Under a quadcopter's hub, a 225 g battery slides in from the rear across an 86 mm gap between two holders, and this piece is the floor that bridges it and shields the pack's belly. From the hub's centre, each holder begins at 43 mm and has a groove that ends at 52.2 mm; the groove is 32.4 mm wide for its lowest 0.8 mm, then narrows to 30.4 mm at the pack's underside, 2 mm up. With the pack out, a driver needs a 6 mm way to screws 30.4 mm fore and aft and 12.7 mm to either side, one at 47 mm forward on the centreline, and one at 47 mm aft, 10 mm off it. A landing presses the pack down with 14 N. Yearly need: three.

The grooves fix the section: a 2 mm strip, 32 mm wide at the bottom and 30 mm at the top, with 0.2 mm of play. At 104 mm long it enters each holder by 9 mm, and the dovetail keeps it from lifting.

It is printed solid in ABS on its wide face, so that it bends along the layers. With 14 N spread over the 86 mm gap, the moment at mid-span is 14 x 86 / 8 = 150 N mm. On a modulus of about 20 mm³ that is 7.5 MPa, which ABS carries easily.

Four notches in the long edges let the driver up to the side screws; the strip is still 19 mm wide there. Holes for the two end screws are repeated at the opposite ends, so either end may go in first. The upper end edges are chamfered 0.8 mm, so that the pack doesn't catch on them as it slides in.

The model, in CadQuery:

```python
"""Battery skid. The floor from holder to holder, with ways for the driver to the end screws (COVER_SCREWS) and the side screws (INNER_SCREWS).
The origin is on the ground under the hub's centre; -y is forward, and the strip lies at z = 28 to 30."""

import math
import cadquery as cq

ARM_ANGLES = (225, 315, 45, 135)
M3 = 3
M3_HEAD_ROOM = 6
CLAMP_PITCH = 25
COLUMNS = [(sx * CLAMP_PITCH / 2, sy * CLAMP_PITCH / 2) for sx, sy in ((1, 1), (-1, 1), (-1, -1), (1, -1))]
ROOT = 43                                       # hub's centre to the middle of each arm's four screws
COVER_SCREW_AT = 47
COVER_KEY = 10                                  # the rear end screw stands this far off the centreline
BATTERY_Z = 30
HOLDER_LEAD_IN = 0.8
SKID_L, SKID_W, SKID_T, SKID_BEVEL = 104, 32, 2, 1   # carries the pack from holder to holder and shields its belly; its ends lie in dovetails
SKID_LAND = 0.8
SKID_Z = BATTERY_Z - SKID_T


def turned(angle, point):
    """The point, turned about the upright axis."""
    c, s = math.cos(math.radians(angle)), math.sin(math.radians(angle))
    return (point[0] * c - point[1] * s, point[0] * s + point[1] * c)


INNER_SCREWS = [turned(a, (ROOT + x, y)) for a in ARM_ANGLES for x, y in COLUMNS if x < 0]   # heads down, so that no tip points at the battery
COVER_SCREWS = [(0, -COVER_SCREW_AT), (COVER_SCREW_AT, 0), (COVER_KEY, COVER_SCREW_AT), (-COVER_SCREW_AT, 0)]


def skid_section():
    """The skid's dovetail, upright across the battery."""
    half = SKID_W / 2
    edge = [(half, SKID_Z), (half, SKID_Z + SKID_LAND), (half - SKID_BEVEL, BATTERY_Z)]
    return cq.Workplane("XZ").polyline(edge + [(-x, z) for x, z in reversed(edge)]).close()


skid = (
    skid_section()
    .extrude(SKID_L / 2, both=True)
    .faces(">Z").edges("|X").chamfer(HOLDER_LEAD_IN)
    .copyWorkplane(cq.Workplane("XY"))
    .pushPoints(COVER_SCREWS[0::2] + [turned(180, p) for p in COVER_SCREWS[0::2]])   # either end may lead
    .circle(M3_HEAD_ROOM / 2)
    .cutBlind(BATTERY_Z)
    .copyWorkplane(cq.Workplane("XY"))
    .pushPoints([(x + math.copysign(M3, x), y) for x, y in INNER_SCREWS])
    .slot2D(2 * M3 + M3_HEAD_ROOM, M3_HEAD_ROOM)
    .cutBlind(BATTERY_Z)
)

result = skid
```
